To calibrate itself, a balance lowers a 195 g weight onto its cell and picks it up again; this piece does the carrying. It swings on a 4 mm cross pin, the datum for heights and lengths. The parked weight's axis lies 67 mm ahead and 1 mm above. Its round ends, 6 mm in diameter, run from 21.6 mm (left) and 23.8 mm (right) of the middle plane out to 28.5 mm. On the right a motor turns a 14 mm eccentric with 1.2 mm throw, centred 35 mm ahead and 14 mm below, between 23.2 and 31.7 mm from the middle. The fixed frame between is 43 mm wide and rises up to 10 mm above the pin, with screw heads 1.3 mm proud on the right beside the eccentric. A leaf spring presses the parked weight down with 2.4 N. The weight must land after 2.5 mm and then be left completely free. 3,000 a year.

Two arms have to straddle the frame and move together, so one 1.5 mm stainless sheet is laser-cut and bent into an upturned U. The left arm runs 0.25 mm off the frame; the right one stands 2.5 mm off and clears the screw heads.

Right-angled vees at the tips centre the weight's ends each time. The eccentric works on a straight lower edge 5.8 mm below the pin. Its 2.4 mm stroke becomes 2.4 x 67 / 35 = 4.6 mm at the weight, so the vees drop 2.1 mm clear after it lands.

Only the right arm is driven. A 20 mm wide bridge, raised over the frame, carries the left arm's share, 4.31 N x 24.75 / 47.25 = 2.26 N: 2.26 N x 67 mm = 151 N mm. Its twist lets the left tip sag about 0.3 mm, well within the spare travel.

The 4.1 mm pin holes are reamed after bending, so that they line up.

The part in FreeCAD (millimetres):

```python
"""Lifter. x runs to the right from the middle plane, y to the rear and z up; the pin's axis lies at y = 290, z = 132."""

import math
import FreeCAD as App
import Part
from FreeCAD import Vector

BRACKET = 1.5
WEIGHT_AT = (223, 133)
TIP_D = 6
LIFTER_PIVOT = (290, 132)
LIFTER_X = (-22.5, 24.75)
LIFTER_TOP = 146
LIFTER_BRIDGE = (262, 282)
PIN_HOLE = 4.1
CAM_AT = (255, 118)
CAM_D = 14
CAM_THROW = 1.2
LIFTER_Z = CAM_AT[1] + CAM_THROW + CAM_D / 2
LIFTER_VEE = WEIGHT_AT[1] - TIP_D / math.sqrt(2)

X, Y, Z = Vector(1, 0, 0), Vector(0, 1, 0), Vector(0, 0, 1)


def outline(corners, origin, u_axis, v_axis):
    """A face through corners (u, v) or (u, v, radius)."""
    points = [origin + u_axis * c[0] + v_axis * c[1] for c in corners]
    turns = []
    for i, corner in enumerate(corners):
        p = points[i]
        if len(corner) < 3:
            turns.append((p,))
            continue
        r = corner[2]
        a = (points[i - 1] - p).normalize()
        b = (points[(i + 1) % len(points)] - p).normalize()
        half = a.getAngle(b) / 2
        reach = r / math.tan(half)
        middle = p + (a + b).normalize() * (r / math.sin(half) - r)
        turns.append((p + a * reach, middle, p + b * reach))

    edges = []
    for i, turn in enumerate(turns):
        edges.append(Part.LineSegment(turns[i - 1][-1], turn[0]).toShape())
        if len(turn) == 3:
            edges.append(Part.Arc(*turn).toShape())
    return Part.Face(Part.Wire(edges))


def bent(left, right, low, top, t, r):
    """The section of a U of sheet t thick along a middle line, with inside radius r."""
    h = t / 2
    return [(left - h, low), (left - h, top + h, r + t), (right + h, top + h, r + t), (right + h, low),
            (right - h, low), (right - h, top - h, r), (left + h, top - h, r), (left + h, low)]


def vee(apex, top):
    """A right-angled notch for the weight's journal, from its rear flank to its front one."""
    y = WEIGHT_AT[0]
    return [(y + top - apex, top), (y, apex, 1), (y - top + apex, top)]


def lifter_blank():
    (left, right), (near, far), (y, z) = LIFTER_X, LIFTER_BRIDGE, WEIGHT_AT
    tip, tail, low, high = y - 8, LIFTER_PIVOT[0] + 6, LIFTER_Z - 4, LIFTER_PIVOT[1] + 5
    arm = [(tip, low, 2), (y + 13, low, 2), (y + 19, LIFTER_Z, 2), (tail, LIFTER_Z, 2), (tail, high, 2), (far, high, 1), (far, LIFTER_TOP + 2),
           (near, LIFTER_TOP + 2), (near, high, 1), (y + 17, high, 2), *vee(LIFTER_VEE, z), (tip, z, 1)]
    section = bent(left, right, low, LIFTER_TOP, BRACKET, BRACKET)
    sheet = outline(section, Vector(0, tip, 0), X, Z).extrude(Y * (tail - tip))
    return sheet.common(outline(arm, Vector(-30, 0, 0), Y, Z).extrude(X * 60))


# One pin hole through both arms
pin = Part.makeCylinder(PIN_HOLE / 2, 60, Vector(-30, *LIFTER_PIVOT), X)

result = lifter_blank().cut(pin)
Part.show(result)
```
